A 30 g toy quadcopter lands on four small feet, one under each motor pod, on tables and wooden floors that it must not scratch. The pod ends in a flat 2.9 mm across, 3.5 mm above the floor, with a blind round hole in its middle: 2 mm deep, 1.45 mm across at the mouth and 1.40 at the bottom. A palm on the craft can put 12.5 N on one foot. The foot is fitted by hand and must not fall out; 800,000 are needed a year.

A soft foot protects the table and can also hold itself in its hole, so it is injection moulded in TPE and needs no glue. The stem is 1.55 mm across, 0.15 mm more than the bottom of the hole, and is squeezed on its two round sides. Its last 0.3 mm tapers to 1.25 mm so that it finds the mouth.

The stem is as long as the hole is deep. It stops on the hole's floor just as the shoulder meets the pod, so that every foot stands equally high. A stem that is round all the way would not get there: TPE changes its shape but hardly its volume, and the 3.67 mm³ of such a stem do not go into the hole's 3.19 mm³. The shoulder would stay at least 0.26 mm off the pod, and the air shut in above the stem would push the foot out. So the stem has two flats along its whole length, 1.0 mm apart and parallel to the plane in which the mould splits. They cut its volume to 2.82 mm³ and its section from 1.89 to 1.43 mm², against 1.54 mm² at the bottom of the hole, and let the air out. The two round sides keep their squeeze, 0.10 mm at the mouth and 0.14 mm where the taper begins; a pull test must show that they hold the foot. Below the pod the foot is 2 mm across and ends in a half ball. At 12.5 N that section sees 12.5 / 3.1 = 4 MPa: the foot squashes and should recover, which a test must show.

The mould splits in a plane through the axis, so the stem needs no draft that would loosen its grip.

CAD program (CadQuery, mm):

```python
"""Foot."""

import math

import cadquery as cq

LEAD_IN = 0.3
CUP_TIP = 3.5
FOOT_D, STEM_D, STEM_L, STEM_SQUEEZE = 2, 1.55, 2, 0.15         # the stem is pressed to the floor of a blind socket
STEM_FLATS = 1.0            # between two flats, which give the squeezed stem room and let the air out

top = CUP_TIP + STEM_L
foot = (
    cq.Workplane("XZ")
    .moveTo(0, 0)
    .threePointArc((FOOT_D / 2 * math.sqrt(0.5), FOOT_D / 2 * (1 - math.sqrt(0.5))), (FOOT_D / 2, FOOT_D / 2))
    .lineTo(FOOT_D / 2, CUP_TIP)
    .lineTo(STEM_D / 2, CUP_TIP)
    .lineTo(STEM_D / 2, top - LEAD_IN)
    .lineTo(STEM_D / 2 - STEM_SQUEEZE, top)
    .lineTo(0, top)
    .close()
    .revolve(360, (0, 0), (0, 1))
)
flats = (
    cq.Workplane("XY", origin=(0, 0, CUP_TIP))
    .pushPoints([(0, way * (STEM_FLATS + FOOT_D) / 2) for way in (-1, 1)])     # the mould splits in the plane XZ
    .box(FOOT_D, FOOT_D, 2 * STEM_L, centered=(True, True, False))
)

result = foot.cut(flats)
```
